Two of these guide the locking linkage of an air clamp and take its side force.

- Each runs in a ground, hardened steel track 25.45 mm wide. The track's walls are flat from 11.0 to 20.1 mm above the clamp's mid-plane, and its floor is at 20.6 mm, with a 0.5 mm radius between wall and floor.
- A link's face lies at 9.9 mm, on the other side of the roller.
- The bearing is a bought PTFE-lined bush, 15.08 mm nominal outside and 9.5 mm long, pressed into the roller.
- Load: 20.9 kN at rest, 4.3 kN while clamping.
- Travel: 72 mm each way, in grease.
- Yearly need: 4,000.

The track leaves little choice of diameter: 25.4 mm gives 0.05 mm of play, so the roller turns on the loaded wall and stays off the other. Between link and floor there is 10.7 mm. I use 10.3 mm of it. Midway between link and floor, and less its chamfers, the roller bears on 8.9 mm of the 9.1 mm of flat wall.

At rest the contact pressure is 0.418 × √(20,900 × 210,000 / (8.9 × 12.7)), about 2,600 MPa. That calls for through-hardened bearing steel, so the roller is turned from 100Cr6, hardened and ground.

The bore is 15.08 mm for the bush's press fit. It leaves a wall of 5.2 mm, stiff enough to stay round under load. The chamfers on the outside diameter are 0.5 mm. The roller can drift 0.2 mm to the floor, and with 0.3 mm chamfers its edge would then ride on the track's root radius, which stands 0.04 mm proud of the wall there; 0.5 mm clears the radius. The bore's chamfers are 0.3 mm, which leaves 9.7 mm of straight bore for the 9.5 mm bush. The roller is symmetrical and fits either way round.

The part in OpenSCAD (millimetres):

```openscad
// Track roller. z = 0 is the roller's own middle, which lies 15.25 mm from the clamp's mid-plane.

$fn = 96;

// chamfers outside, to clear the track's root radius, and in the bore
edge = 0.5;
small_edge = 0.3;
roller_d = 25.4;
roller_w = 10.3;
roller_bore = 15.08;

// The half section of a round piece through points (along the axis, diameter).
module section(points) {
    polygon([for (p = points) [p[1] / 2, p[0]]]);
}

// The half section of a ring with all four edges chamfered.
module tube_section(inner, outer, start, end, inner_edge = edge, outer_edge = edge) {
    section([
        [start, inner + 2 * inner_edge],
        [start, outer - 2 * outer_edge],
        [start + outer_edge, outer],
        [end - outer_edge, outer],
        [end, outer - 2 * outer_edge],
        [end, inner + 2 * inner_edge],
        [end - inner_edge, inner],
        [start + inner_edge, inner]
    ]);
}

module roller() {
    rotate_extrude()
        tube_section(roller_bore, roller_d, -roller_w / 2, roller_w / 2, small_edge, edge);
}

roller();
```
